A robot tool changer passes each of its nine signals, 24 V at up to 2 A, through one of these, which makes 13,500 a year. A spring contact on the tool presses on its flat face at every change. Measured down from that face, it stands in a plastic block with a counterbore 2.35 mm across and 0.8 mm deep, then a 1.78 mm hole to 3.2 mm. A circuit board, 1.6 mm thick with 1.3 mm plated holes, has its upper side at 7 mm. It is soldered to the part from below and hangs on it. The part must not be pushed through the block.

One stepped pin can be contact, anchor and lead at once, with no wire to fit. I turn it from free-cutting brass rod and plate it with gold over nickel, so the face stays clean and the tail takes solder.

The head is 2.3 mm across and 0.8 mm thick. It fills the counterbore flush, and its shoulder takes the push of the tool's contact. Below it a knurled length, 1.8 mm across and 2.4 mm long, presses into the 1.78 mm hole and stops the pin turning or lifting.

The stem then narrows to 1.6 mm and ends in a shoulder 7 mm below the face. The shoulder is wider than the board's hole, so it sets the board's height. A 1 mm tail, 2.5 mm long, passes through and leaves 0.9 mm for the solder. At 2 A the tail carries 2 / 0.79 = 2.5 A/mm², which is modest for so short a lead.

The model, in build123d:

```python
"""Contact pad. Origin: middle of the contact face."""

from build123d import *

EDGE = 0.3
RECESS_EDGE = 0.15
BLOCK_H = 4.5
PAD_D = 2.3
PAD_HEAD_H, PAD_STEM_D, PAD_TAIL_D, PAD_TAIL_L = 0.8, 1.6, 1, 2.5
PAD_GRIP_D = 1.8
PAD_GRIP_L = 2.4
PLUG_Z = -3.3
BOARD_T = 1.6
BOARD_Z = PLUG_Z - BOARD_T / 2
PAD_STEM_L = BLOCK_H - BOARD_Z - BOARD_T


def corners(outline, *points):
    """The vertices of a sketch at these points."""
    return [outline.vertices().sort_by_distance((*p, 0))[0] for p in points]


head, grip, stem, tail, length = PAD_D / 2, PAD_GRIP_D / 2, PAD_STEM_D / 2, PAD_TAIL_D / 2, PAD_STEM_L + PAD_TAIL_L
with BuildPart() as pad:
    with BuildSketch(Plane.XZ) as section:
        Polygon((0, 0), (0, -length), (tail, -length), (tail, -PAD_STEM_L), (stem, -PAD_STEM_L), (stem, -PAD_HEAD_H - PAD_GRIP_L - EDGE),
                (grip, -PAD_HEAD_H - PAD_GRIP_L), (grip, -PAD_HEAD_H), (head, -PAD_HEAD_H), (head, 0), align=None)
        chamfer(corners(section.sketch_local, (tail, -length)), RECESS_EDGE)
    revolve(axis=Axis.Z)

result = pad.part
```
